- Heated ceiling inside the hinged lid of a two-microplate shaker. It warms the plate covers evenly, so that no water condenses under them.
- Datum: centre of the lid's four boss faces; x right, y towards the hinge, z up. The bosses, at (±104, ±76.5) mm, face down, are 7.4 mm across and have M3 threads.
- Lid walls: x ±111.5, y -84.8 and +84.3.
- Bonded on top: a thermistor and, centred, a 12 W heater mat, 196 x 130 x 1 mm.
- Below: two plates, 85.5 x 127.8 mm, orbiting at 1 mm radius about (±55.5, -3.7). Their clamp reaches z -4.05.
- Four wires, 3 mm across as a bundle, run from above down the rear wall at x 7, into a cable guide whose top is at z -2.7.
- From 25 to 37 °C within 15 minutes; runs a few degrees above plates at up to 50 °C. Wiped with ethanol.
- 2,000 a year.

As they orbit, the plates reach up to 3.6 mm past the front of the heater mat, so this part must carry heat sideways as well as down. Aluminium does that about three times as well as mild steel. A flat laser-cut sheet, 221 x 167 mm, leaves about 1 mm to the lid's walls and gives the mat an even face to bond to.

I chose 2 mm sheet. At 3 mm it would strike the cable guide, and 1 mm would halve the path for sideways heat. It weighs 0.2 kg, so 12 W takes it from 25 to 37 °C in 0.2 x 900 x 12 / 12 = 180 s before losses.

Four 3.4 mm holes take M3 screws. The notch in the rear edge, 6 mm wide and 4 mm deep at x 7, lets the wires down; elsewhere the gap behind that edge is under 1 mm.

Black anodising radiates heat to the covers far better than bare aluminium, and ethanol does not harm it.

The model, in build123d:

```python
"""Liner. Here z = 0 is its underside, 2 mm below the boss faces; x and y are as in the brief."""

from build123d import *

def both(*points): return [(side * x, *rest) for x, *rest in points for side in (-1, 1)]


M3_CLEAR = 3.4
SHEET = 2
LINER_L = 221
LINER_W = 167
LINER_HOLES = both((104, -76.5), (104, 76.5))
STRAP_WIRE = 7

with BuildPart() as liner:
    with BuildSketch():
        RectangleRounded(LINER_L, LINER_W, 3)
        with Locations((STRAP_WIRE, LINER_W / 2)):
            RectangleRounded(6, 8, 2, mode=Mode.SUBTRACT)  # the wires turn down here
        with Locations(*LINER_HOLES):
            Circle(M3_CLEAR / 2, mode=Mode.SUBTRACT)
    extrude(amount=SHEET)

result = liner.part
```
